The battery of our racing quadcopter, 230 g, is strapped up against the flat underside of the frame. Something has to lie between the two so that the pack neither slides nor rests on screw heads.

From the frame's centre, M3 button heads 5.7 mm wide and 1.65 mm high stand at (±25.2, ±15.2), (±36.75, ±14.5) and (±36.5, ±26.5). Owners also put board screws with the same heads in from below, on either a 20 or a 30.5 mm square about the centre. All of these must come out with a hex key while your part stays on. The underside is about 35 mm wide at its waist, still only 36.4 mm at the 30.5 mm holes, and 91 mm long. 200 a year.

Closed-cell foam with an adhesive back grips the pack and stays on the frame when the battery comes off. It is cut flat from 5 mm sheet, with no tool to pay for. That thickness stands 3.35 mm proud of the 1.65 mm heads, which leaves room for the foam to compress.

The outline, about 67 x 43 mm, stops short of the outer heads. The four inner ones get 6.5 mm holes. For the boards, one 6 mm slot at each corner runs outward from the 20 mm pattern to the 30.5 mm one, so either set of screws goes in and out.

Those slots reach the edge of the underside at the waist. The outline flares early there to close them, which leaves just over 1 mm of foam outside each. At its thinnest this strip hangs past the plate, with nothing to stick to. That is the spot most likely to tear. A torn strip can be trimmed off, as the rest of the pad stays stuck.

CAD program (CadQuery, mm):

```python
"""Battery pad."""

from math import cos, radians, sin, sqrt, tan
import cadquery as cq

PAD_T = 5
ROTOR_X, ROTOR_Y = 165 / 2, 145 / 2  # rotor axes from the frame's centre, a diagonal of 220
ARM_ANGLE = 45
ARM_L = 81  # inner screw to rotor axis
INNER_SCREW = (ROTOR_X - ARM_L * cos(radians(ARM_ANGLE)), ROTOR_Y - ARM_L * sin(radians(ARM_ANGLE)))


def four(x, y):
    return [(x, y), (-x, y), (-x, -y), (x, -y)]


def both_sides(corners):
    """Corners (x, y, radius) of one side, and back along their mirror image."""
    return corners + [(x, -y, r) for x, y, r in reversed(corners) if y]


def both_ends(corners):
    return corners + [(-x, y, r) for x, y, r in reversed(corners) if x]


SMALL_STACK, LARGE_STACK = 20, 30.5  # flight controller patterns, M3
PAD_CORNERS = [(25.6, 0, 12), (29, 8.2, 8), (33.6, 10.8, 3.5), (33.2, 16.5, 6), (26.5, 21.9, 5), (16, 19.9, 20), (9.5, 17.7, 20)]  # flares early, to close the slots
HEAD_ROOM = 6.5  # round the heads of the inner arm screws
STACK_SLOT_W = 6  # a slot at each corner passes the head and key of a 20 or 30.5 mm board screw


def outline(corners):
    """A closed wire through corners (x, y, radius)."""
    points = [cq.Vector(x, y) for x, y, _ in corners]
    wire = cq.Workplane("XY")
    for i, (*_, r) in enumerate(corners):
        corner = points[i]
        back = (points[i - 1] - corner).normalized()
        ahead = (points[(i + 1) % len(points)] - corner).normalized()
        half = back.getAngle(ahead) / 2
        start = corner + back * (r / tan(half))
        middle = corner + (back + ahead).normalized() * (r / sin(half) - r)
        end = corner + ahead * (r / tan(half))
        wire = wire.lineTo(start.x, start.y) if i else wire.moveTo(start.x, start.y)
        wire = wire.threePointArc((middle.x, middle.y), (end.x, end.y))
    return wire.close()


near, far = SMALL_STACK / sqrt(2), LARGE_STACK / sqrt(2)

result = (
    outline(both_sides(both_ends(PAD_CORNERS)))
    .extrude(PAD_T)
    .faces(">Z")
    .workplane(origin=(0, 0, PAD_T))
    .pushPoints(four(*INNER_SCREW))
    .hole(HEAD_ROOM)
    .polarArray((near + far) / 2, 45, 360, 4)
    .slot2D(far - near + STACK_SLOT_W, STACK_SLOT_W)
    .cutThruAll()
)
```
